Two of these keep the piston of an electric cylinder from turning with its ball screw, so 1,200 are needed a year. Measured from the cylinder's axis, each sits in a pocket of the aluminium piston whose floor is at 23 mm, 19 mm long and 8 mm wide with 2 mm corner radii. It slides in a groove of the hard-anodised barrel, 8.4 mm wide, that runs from the bore at 27 mm out to 31 mm. The pair holds 1.27 N·m in steady running and 3.8 N·m at peak. At the steady torque it slides at 250 mm/s. The groove is greased now and then, and the cylinder is closed against dust.

A sliding key against anodised aluminium should wear in place of the barrel and run on little grease. Acetal does both, and is milled from flat bar in two set-ups.

It is 7.5 mm high, so its top is at 30.5 mm and stays 0.5 mm off the groove's floor. Only the flanks bear. Less chamfer and corner radii, each has about 3.3 × 15 mm in contact. At a radius of 28.3 mm the steady torque is 45 N on 100 mm², or 0.45 MPa. At 250 mm/s that makes 0.11 MPa·m/s, and the peak torque gives 1.3 MPa.

Length and width are 0.04 mm under the pocket, so the key drops in by hand, and the barrel keeps it there. In the groove it has 0.44 mm of play. This lets the piston turn by 0.9°, which on a 5 mm screw lead moves the rod by about 0.01 mm. The edges have a 0.5 mm chamfer.

The model, in build123d:

```python
"""Piston key. It stands on z = 0, the floor of its pocket, 23 from the cylinder's axis; x runs along the cylinder and z outward."""

from build123d import *

LEAD_IN = 0.5
RUNNING = 0.04  # off the key's length and width, for play in its pocket
KEY_W = 8
KEY_L = 19
KEY_H = 7.5
KEY_R = 2


def oblong(w, h, r):
    return [(x * w / 2, y * h / 2, r) for x, y in ((1, -1), (1, 1), (-1, 1), (-1, -1))]


def outline(corners, plane=Plane.XY):
    """A sketch through corners (x, y), or (x, y, radius) where they are rounded."""
    with BuildSketch(plane) as sketch:
        Polygon(*[c[:2] for c in corners], align=None)
        for x, y, *radius in corners:
            if radius and radius[0]:
                fillet(sketch.vertices().sort_by_distance((x, y, 0))[0], radius[0])
    return sketch.sketch


KEY_OUTLINE = oblong(KEY_L - RUNNING, KEY_W - RUNNING, KEY_R)

with BuildPart() as key:
    extrude(outline(KEY_OUTLINE), KEY_H)
    chamfer(key.edges().filter_by(Plane.XY), LEAD_IN)

result = key.part
```
